- Fixed core of a hand-operated slide valve. "Off" shuts a vacuum tank and vents the suction pads; "on" joins them.
- Datum: x = 0 at the sleeve's left stop, x to the right.
- Sleeve: bore 26, 62 long, slides 14 right into "on". O-rings 25.5 x 2.5 in glands of 30.1, at 4.5, 26.5 and 37.5 in "off"; relieved to 30 between the first two and to 28 from x = 41.5 to 54, right of the third, where the pads vent; open to air at its right end.
- Spring ring in the sleeve: 1.6 wire, free bore 23.2, at x = 57 in "off".
- Left (tank): stop ring and nut fill 17 of M20 x 1.5. Then a pipe, bore 17, mouth at x = -24, 28 deep; O-ring 13.5 x 2; the stem must push 7 further in.
- Right (pads): pipe end at x = 76, M20 x 1.5, 41 deep.
- The tank must never open to air. Pads join only after the ring has snapped over.
- Hoses of 6 bore; wet grit; 300 a year.

A hard spring ring rides on this part in wet grit, so it is turned from stainless 303.

Two 10 mm bores come from the ends and stop at a solid wall. Six openings of 3 mm lead out on each side of it, at x = 22.5 for the tank and 42.2 for the pads: 42 mm², more than a 6 mm hose.

The land is 25.9, which squeezes the O-rings by 0.4. The pads' holes open in a groove 1.15 deep, so a ring above it lets air pass. The sleeve's third ring leaves that groove at 7.7 of travel and shuts the vent; the middle ring reaches it at 12.7 and joins pads and tank. The tank's groove is only 0.4 deep, to keep the rings off the holes' edges as the sleeve is slid on.

Beyond the land runs the catch's track: a gentle ramp from 24.3 up to 25.5, then a 16° flank down, passed at 12.

The left end, 16.9 across, slides in its pipe.

The part in build123d (millimetres):

```python
"""Valve stem."""

from functools import cache
from math import copysign, radians, tan
from build123d import *

RIGHT = (1, 0, 0)
LEFT = (-1, 0, 0)
BACK = (0, 1, 0)
UP = (0, 0, 1)
ORIGIN = (0, 0, 0)
CUT = Mode.SUBTRACT
M20_FINE = (20, 1.5)
POINT = 0.3
RELIEF = 2
PIPE_D = 26
PIPE_BORE = 10
SLEEVE_L = 62
SLEEVE_TRAVEL = 14
STEM_L = SLEEVE_L + SLEEVE_TRAVEL
STEM_THREAD = 38
STOP_RING_T = 7
STOP_THREAD = STOP_RING_T + 10
SLIP_D = 17
SLIP_END = 44
SLIP_RING_X = 38
TANK_HOLES = 22.5
PAD_HOLES = 42.2
LAND_END = 53.5
CROSS_HOLE, CROSS_HOLE_PAST, STEM_D = 3, 1, PIPE_D - 0.1
TANK_DIP, PAD_DIP = (0.4, 1.8, 1.2), (1.15, 2, 2)  # the grooves in which the cross holes open: depth, half the floor, ramp
DETENT_X = 57
DETENT_WIRE = 1.6
DETENT_ROOT, DETENT_CREST, DETENT_RAMP, DETENT_FLANK = 24.3, 25.5, 6, 16  # its track: a gentle ramp out of "off", a steeper flank into "on"
DETENT_GROOVE = (29.2, 1.8)
DETENT_PLAY = DETENT_GROOVE[1] - DETENT_WIRE


def seat(at, way, across=None):
    """A place whose z points along way."""
    return Plane(at, x_dir=across or (BACK if way[0] else RIGHT), z_dir=way).location


def outline(*points):
    """A face from corners (u, v) or (u, v, radius)."""
    with BuildSketch(mode=Mode.PRIVATE) as face:
        Polygon(*[p[:2] for p in points], align=None)
        for u, v, *radius in points:
            if radius:
                fillet(face.vertices().sort_by_distance((u, v, 0))[0], radius[0])
    return face.sketch


def turned(*profile, at=ORIGIN, way=UP, mode=Mode.ADD):
    """Revolves (diameter, height) or (diameter, height, fillet) about way."""
    face = outline(*[(p[0] / 2, *p[1:]) for p in profile])
    revolve(seat(at, way) * (Plane.XZ * face), Axis(at, way), mode=mode)


def drilled(at, way, diameter, depth):
    """A blind hole that ends in the drill's point."""
    turned((0, 0), (diameter, 0), (diameter, depth), (0, depth + POINT * diameter), at=at, way=way, mode=CUT)


def thread_end(thread, tip, shoulder):
    """The profile of a turned thread, from its chamfered tip to the relief at its shoulder."""
    size, pitch = thread
    root, way = round(size - 1.6 * pitch, 1), copysign(1, shoulder - tip)
    relief = shoulder - way * RELIEF * pitch
    return [(root, tip), (size, tip + way * (size - root) / 2), (size, relief), (root, relief), (root, shoulder)]


def groove(at, way, inner, outer, width):
    turned((inner, -width / 2), (outer, -width / 2), (outer, width / 2), (inner, width / 2), at=at, way=way, mode=CUT)


@cache
def make_valve_stem():
    """Bored from both ends up to a wall; a ring of cross holes opens on each side of it, in a groove that keeps the O-rings off their edges.

    The detent runs on a thinner track, beyond the sealing land. The right thread takes sealant; the left end slides in its pipe.
    """
    land, end = STEM_D, STEM_L + STEM_THREAD
    foot = DETENT_X + SLEEVE_TRAVEL
    brow = foot - (DETENT_CREST - DETENT_ROOT) / 2 / tan(radians(DETENT_FLANK))
    dips = [p for x, (depth, half, ramp) in ((TANK_HOLES, TANK_DIP), (PAD_HOLES, PAD_DIP))
            for p in ((land, x - half - ramp), (land - 2 * depth, x - half), (land - 2 * depth, x + half), (land, x + half + ramp))]
    track = [(DETENT_ROOT, LAND_END + 2), (DETENT_ROOT, DETENT_X + DETENT_PLAY), (DETENT_CREST, DETENT_X + DETENT_RAMP), (DETENT_CREST, brow), (DETENT_ROOT, foot),
             (DETENT_ROOT, STEM_L - 1.5), (DETENT_ROOT - 1.3, STEM_L)]
    slip = [(0, -SLIP_END), (SLIP_D - 1.5, -SLIP_END), (SLIP_D - 0.1, 1.5 - SLIP_END), (SLIP_D - 0.1, -STOP_THREAD - 1)]
    with BuildPart() as part:
        turned(*slip, *thread_end(M20_FINE, -STOP_THREAD, 0), (PIPE_D - 1.5, 0), (land, 2), *dips, (land, LAND_END), *track,
               *thread_end(M20_FINE, end, STEM_L)[::-1], (0, end), way=RIGHT)
        groove((-SLIP_RING_X, 0, 0), RIGHT, SLIP_D - 3.2, SLIP_D + 1, 3)
        drilled((-SLIP_END, 0, 0), RIGHT, PIPE_BORE, SLIP_END + TANK_HOLES + CROSS_HOLE_PAST)
        drilled((end, 0, 0), LEFT, PIPE_BORE, end - PAD_HOLES + CROSS_HOLE_PAST)
        with Locations(*[Pos(x, 0, 0) * Rot(60 * k, 0, 0) for x in (TANK_HOLES, PAD_HOLES) for k in range(3)]):
            Cylinder(CROSS_HOLE / 2, PIPE_D + 2, mode=CUT)
    return part.part


result = make_valve_stem()
```
